A welding robot's elbow joint turns about one axis, and its forearm tube leaves at a right angle. Design the hollow piece between them, 300 a year. From the point where the two axes cross, the joint's flat mating face lies 66.75 mm out along the joint's axis. The joint brings an 80 mm pilot 3 mm long, a 3 mm clocking pin that stands out 2 mm at 42.5 mm radius, on the forearm's side, and a two-part clamp, 115 mm outside, that reaches 6.5 mm behind the face and grips a 96 mm lip, 3.5 mm thick at its 90 mm neck, with 10° flanks. A 2 mm zero hole in the joint's housing lies 77 mm out, on the forearm's side when the arm is straight; a gauge with two pins 20 mm apart lines it up with one in this piece. The forearm tube starts 80 mm out along the other axis. It is 75 mm outside, bored to 71 mm for 26 mm, with two 4 mm pin holes 12 mm from its end. A slipping brake loads the piece with up to 320 N m. A 4 mm wire bundle must pass, and spatter falls on the outside.

A hollow bend that shrinks from a wide port to a slim tube is hard to mill and easy to cast. At 300 a year a metal die has too few parts to pay for it, so it is sand cast in A356 round a core, tempered to T6, machined at both ends and painted. The outside runs in round sections from 116 mm at the port to 75 mm at the tube, with a 4.5 mm wall, so the bend itself has no sharp inner corner for stress or for the wires. Its ends would still have two: the corner where the 107 mm hollow meets the port's shoulder, which the core rounds by 4 mm, and the edge of the sleeve's inner mouth, where the wires lie, which is rounded by 0.5 mm.

The port is turned with an 80 mm seat, 3.5 mm deep, and a coned lip for the clamp. Its pin hole is 0.3 mm loose, because the pilot does the centring. The other end is a 70.9 mm sleeve, 25 mm long, glued into the tube and pinned. Its 4 mm wall is the slimmest section: 320,000 / 13,300 mm³ = 24 MPa.

The part in CadQuery (millimetres):

```python
"""Elbow bend."""

import math
import cadquery as cq

LEAD = 0.5
BOND = 0.1
GAP = 0.5
PILOT_H = 3
CLOCK_PIN_OUT = 2
CLOCK_PLAY = 0.3
FLANK_ANGLE = 10
FLANK = math.tan(math.radians(FLANK_ANGLE))
MARK_D, MARK_DEPTH, MARK_EDGE = 2, 1.5, 3  # zero holes on both sides of each axis; a gauge with two pins lines them up
FORE_TUBE_D = 75
FORE_SEAT = 71
FORE_LAP = 25
LAP_WALL = 4
LAP_PIN_D = 4
LAP_PIN_Z = 12
ELBOW_END, ELBOW_WALL = 80, 4.5
CORE_ROUND, WIRE_ROUND = 4, 0.5  # the hollow's corner at the port's shoulder; the sleeve's inner edge, where the wires lie
ELBOW_ROWS = [(52, 58, 52, -58), (47, 58, 26, -56), (43, 59, -2, -45), (40, 61, -24, -22), (38, 64, -35, 8), (37.5, 68, -37.5, 40), (37.5, 73, -37.5, 73)]

FRONT, PORT, PORT_D, PORT_BORE = 14, 60, 116, 76
PILOT_D, NECK_D, LIP_D, LIP_T, CLOCK_PIN = 80, 90, 96, 3.5, 3
PARTING = (FRONT - GAP) / 2


def elbow_loft(wall):
    wires = []
    for x0, z0, x1, z1 in ELBOW_ROWS:
        inner, outer = cq.Vector(x0, 0, z0), cq.Vector(x1, 0, z1)
        across = inner - outer
        plane = cq.Plane(origin=(inner + outer) * 0.5, xDir=across, normal=across.cross(cq.Vector(0, 1, 0)))
        wires.append(cq.Workplane(plane).circle(across.Length / 2 - wall).val())
    return cq.Workplane(obj=cq.Solid.makeLoft(wires))


# A port's half of a seam, on its shoulder: neck, lip, face and the mouth of the pilot's seat
start = ELBOW_ROWS[0][0]
face = PORT + PARTING
floor = face - PILOT_H - GAP
port = (
    cq.Workplane("XZ")
    .polyline([
        (start, PORT_D / 2 - ELBOW_WALL),
        (start, PORT_D / 2),
        (PORT, PORT_D / 2),
        (PORT, NECK_D / 2),
        (face - LIP_T, NECK_D / 2),
        (face - LIP_T + FLANK * (LIP_D - NECK_D) / 2, LIP_D / 2),
        (face, LIP_D / 2),
        (face, PILOT_D / 2 + LEAD),
        (face - LEAD, PILOT_D / 2),
        (floor, PILOT_D / 2),
        (floor, PORT_BORE / 2),
        (PORT - ELBOW_WALL, PORT_BORE / 2),
    ])
    .close()
    .revolve(360, (0, 0, 0), (1, 0, 0))
)

lap_start, lap = ELBOW_ROWS[-1][1], (FORE_SEAT - BOND) / 2
lap_end = ELBOW_END + FORE_LAP
sleeve = (
    cq.Workplane("XZ")
    .polyline([
        (FORE_TUBE_D / 2 - ELBOW_WALL, lap_start),
        (FORE_TUBE_D / 2, lap_start),
        (FORE_TUBE_D / 2, ELBOW_END),
        (lap, ELBOW_END),
        (lap, lap_end - LEAD),
        (lap - LEAD, lap_end),
        (lap - LAP_WALL, lap_end),
        (lap - LAP_WALL, ELBOW_END - 3),
    ])
    .close()
    .revolve(360, (0, 0, 0), (0, 1, 0))
)

bend = elbow_loft(0).cut(elbow_loft(ELBOW_WALL)).union(port)

# the hollow's rim, where the port starts
reach = (PORT_D - ELBOW_WALL) / 2
rim = cq.selectors.BoxSelector((start - 0.1, -reach, -reach), (start + 0.1, reach, reach), boundingbox=True)
bend = bend.edges(rim).fillet(CORE_ROUND)

bend = bend.union(sleeve)
bend = bend.edges(">Z").edges(cq.selectors.RadiusNthSelector(0)).fillet(WIRE_ROUND)

clock_hole = (
    cq.Workplane("YZ", origin=(face, 0, (PILOT_D + NECK_D) / 4))
    .circle((CLOCK_PIN + CLOCK_PLAY) / 2)
    .extrude(-(CLOCK_PIN_OUT + GAP))
)
lap_holes = (
    cq.Workplane("YZ", origin=(0, 0, ELBOW_END + LAP_PIN_Z))
    .circle(LAP_PIN_D / 2)
    .extrude(FORE_SEAT / 2, both=True)
)
zero_hole = (
    cq.Workplane("XY", origin=(PORT - MARK_EDGE, 0, PORT_D / 2))
    .circle(MARK_D / 2)
    .extrude(-MARK_DEPTH)
)

result = bend.cut(clock_hole).cut(lap_holes).cut(zero_hole)
```
